The clear lid of a pool robot gets a coloured trim across its front and back along both shoulders. It is for looks, and hides the latch beneath.

Requirements (mm; x from the middle, y forward, z up):
- It lies on the lid's top, a smooth face through these sections. Channel edge x/z, then shoulder crest x/z: at y 0, 70/277 and 87/285; at y 85, 68/263.5 and 86/272; at y 180, 58/235 and 72/245. The channel's middle is 1.5 higher than its edges. Outside the crest the face falls in an arc, by 7 in 30 and by 30 in 75. Channel edges and crests are rounded by 12.
- The lid, of polycarbonate 2.6 thick, has a round hole of 4.2 at x 96, y 92, and a slot 6.4 long in x and 4.2 wide at x −96, y 92.
- A hand recess starts at y 98 for x within ±65, and reaches ±70 at y 121. Stay out of it.
- Sun, chlorine, wet hands.
- 60,000 a year.

Colour that lasts in the sun points to ASA, and the curved face at this volume to injection moulding.

The piece is a U. Its crossbar runs from about y 72 to 96, which leaves 2 mm before the hand recess. Two arms run back to y 10 between x 103 and 112, and two ears reach forward to y 121 beside the recess. Corners are rounded by 2.5 mm.

The underside is the lid's own face, so it beds all over and can be glued. The top is the same face raised by 1.9 mm, which keeps the thickness even except at the pegs.

Two pegs of 4 mm reach 2.5 mm into the lid and, at their middle, end just short of its inside. As the lid slopes there, the uphill edge of their flat ends stands about 0.5 mm out of it, where nothing is in the way. The right one, with 0.2 mm of play, places the trim. The left one can move along its slot, since two mouldings of different plastics never shrink to quite the same width.

Solid pegs would be twice as thick as the trim and would leave sink marks in its visible top: each has a hole of 2.2 mm, 2.5 mm deep from its end, which leaves a wall of about 0.9 mm. Edges and pegs have 1° of draft to leave the mould unscuffed. The edges lean in toward the top, which takes up to 0.4 mm a side off the outline where the trim lies highest, and the pegs narrow toward their ends. The top's edges have a radius of 0.5 mm, as sharp ones would stand 1.9 mm proud right where wet hands reach into the recess.

CAD program (build123d, mm):

```python
"""Lid trim."""

import math
from functools import cache
from build123d import *

DRAFT = 1  # degrees
CHANNEL_R = 12
CROWN_ROWS = ((-180, 50, 64, 269, 278), (-90, 65, 78, 278, 287), (0, 70, 87, 277, 285), (85, 68, 86, 263.5, 272), (180, 58, 72, 235, 245))
SHOULDER_FALL = ((30, 7), (75, 30))  # outward from the crest: distance, drop
TRIM = ((68, 72), (86, 80), (97, 58), (103, 10), (112, 10), (111, 65), (105, 110), (82, 121), (69, 96))  # x, y
TRIM_T, TRIM_PEGS, PEG_D = 1.8, (96, 92), 4
TRIM_FOOT, TRIM_EDGE, PEG_CORE = 260, 0.5, 2.2  # z where the outline has its full size; radius of the top's edges; hole in a peg, against sink marks
UP, DOWN = (0, 0, 1), (0, 0, -1)


def tan(degrees):
    return math.tan(math.radians(degrees))


def mirrored(points):
    """A right half outline, closed by its mirror image."""
    return list(points) + [(-a, b) for a, b in reversed(points) if a]


def both(*places):
    """Places on the right, and the same on the left."""
    return [(side * p[0], *p[1:]) for p in places for side in (1, -1)]


def across(y):
    """The plane at y, with x to the right and z up; its normal points to the rear."""
    return Plane.XZ.offset(-y)


def level(z):
    return Plane.XY.offset(z)


def outline(points, radius=0, grow=0):
    with BuildSketch() as sketch:
        with BuildLine():
            Polyline(*points, close=True)
        make_face()
        if grow:
            offset(amount=grow, kind=Kind.INTERSECTION)
        if radius:
            fillet(sketch.vertices(), radius)
    return sketch.sketch


def prism(plane, sketch, depth):
    """A sketch on a plane, extruded along the plane's normal."""
    return Solid.extrude((plane * sketch).face(), plane.z_dir * depth)


def drafted(plane, points, depth):
    """An outline on a plane that narrows by its draft over the depth."""
    solid = prism(plane, outline(points), depth)
    sides = [face for face in solid.faces() if abs(face.normal_at().dot(plane.z_dir)) < 0.5]
    return solid.draft(sides, plane, DRAFT)


def lofted(sections, ruled=True):
    return Solid.make_loft([s.face().outer_wire() for s in sections], ruled)


def turned(points, at=(0, 0, 0), axis=UP):
    """An outline (radius, length) revolved about an axis."""
    with BuildPart() as part:
        with BuildSketch(Plane.XZ):
            add(outline(points))
        revolve(axis=Axis.Z)
    return part.solid().moved(Plane(at, z_dir=axis).location)


def post(at, d, length, axis=UP, draft=DRAFT):
    """A round boss or hole: d across where it starts, narrowing along the axis by its draft."""
    return turned([(0, 0), (d / 2, 0), (d / 2 - length * tan(draft), length), (0, length)], at, axis)


@cache
def crown():
    """All that lies under the top: a channel between two shoulders."""
    sections = []
    for y, foot, crest, floor, top in CROWN_ROWS:
        fall = [(crest + out, top - drop) for out, drop in SHOULDER_FALL]
        with BuildSketch(across(y)) as section:
            with BuildLine():
                ThreePointArc((-foot, floor), (0, floor + 1.5), (foot, floor))
                for side in (1, -1):
                    Line((side * foot, floor), (side * crest, top))
                    ThreePointArc((side * crest, top), *[(side * x, z) for x, z in fall])
                Polyline(fall[-1], (fall[-1][0], 60), (-fall[-1][0], 60), (-fall[-1][0], fall[-1][1]))
            make_face()
            fillet([v for v in section.vertices() if abs(v.X) < crest + 1], CHANNEL_R)
        sections.append(section.sketch)
    return lofted(sections, ruled=False)


def under_crown(inset):
    return crown().moved(Pos(0, 0, -1.05 * inset))


def crown_z(x, y, inset=0):
    return max(p.Z for p, _ in under_crown(inset).find_intersection_points(Axis((x, y, 0), UP)))


@cache
def make_lid_trim():
    with BuildPart() as part:
        add(drafted(level(TRIM_FOOT), mirrored(TRIM), 40))
        fillet([edge for edge in part.edges() if abs((edge % 0.5).Z) > 0.5], 2.5)  # corners in plan
        add(under_crown(-TRIM_T), mode=Mode.INTERSECT)
        # the top's edges are those of the side faces that lie clear of the block's foot
        sides = [face for face in part.faces() if abs(face.normal_at().Z) < 0.5]
        fillet([edge for face in sides for edge in face.edges() if min(v.Z for v in edge.vertices()) > TRIM_FOOT + 1], TRIM_EDGE)
        add(under_crown(0), mode=Mode.SUBTRACT)
        for x, y in both(TRIM_PEGS):
            z = crown_z(x, y)
            add(post((x, y, z + 0.9), PEG_D, 3.4, DOWN))
            add(post((x, y, z - 2.5), PEG_CORE, 2.5), mode=Mode.SUBTRACT)
    return part.part


result = make_lid_trim()
```
